The emergency stop of a small robot hangs outside a rear corner of its deck frame, and people will hit it in a hurry. I need the piece that joins the two.

Put the datum on the switch's axis, level with the frame's underside; x points right and y forward. The frame is 3 mm plate and its rear edge lies at y 21. It has two M3 clearance holes, at (12, 32) and (26, 32), and its screws go in from above.

The switch needs a 16.2 mm panel hole. Its 24 mm collar rests on the panel at datum height, and a nut 22 mm across flats closes it from below. The threaded barrel is 12 mm long and the nut 6 mm high.

Design load: 130 N straight down on the button. Quantity: 30 a year, indoors.

The frame's underside and the switch's seat are level, so a flat plate under the frame does the job without a bend. It is laser-cut and anodised.

The blow acts 32 mm from the screw line. There the plate is 28 mm wide, less two 4.2 mm holes, so bending is 130 x 32 / (19.6 x 4² / 6) = 80 MPa at 4 mm thickness. The button also sits to one side of the screws, and the twist adds some 130 x 19 / (19.6 x 4² / 3) = 24 MPa of shear. I choose 6061-T6, which yields at about 275 MPa, and the switch's barrel still has room for its nut.

A disc of 16 mm radius surrounds the switch hole and backs collar and nut fully. Two arms, 14 mm wide, run from it to the screws and merge into one web. The 4.2 mm holes take press-in nuts from below, so a blow pulls them into the plate.

The part in build123d (millimetres):

```python
"""Switch bracket. Origin on the switch's axis, in the plate's underside: 4 mm below the brief's datum, which is level with the plate's top."""

from build123d import *

CLINCH_M3 = 4.2
STOP_AT = (-149, -88)
STOP_HOLE = 16.2
BRACKET_T, BRACKET_R = 4, 16
BRACKET_SCREWS = [(-137, -56), (-123, -56)]

screws = [(x - STOP_AT[0], y - STOP_AT[1]) for x, y in BRACKET_SCREWS]
with BuildPart() as bracket:
    with BuildSketch():
        Circle(BRACKET_R)
        for screw in screws:
            with Locations((screw[0] / 2, screw[1] / 2)):
                SlotCenterPoint((0, 0), (screw[0] / 2, screw[1] / 2), 14)
        with Locations(((screws[0][0] + screws[1][0]) / 2, screws[0][1])):
            SlotCenterToCenter(screws[1][0] - screws[0][0], 14)
    extrude(amount=BRACKET_T)
    Hole(STOP_HOLE / 2)
    with Locations(*screws):
        Hole(CLINCH_M3 / 2)

result = bracket.part
```
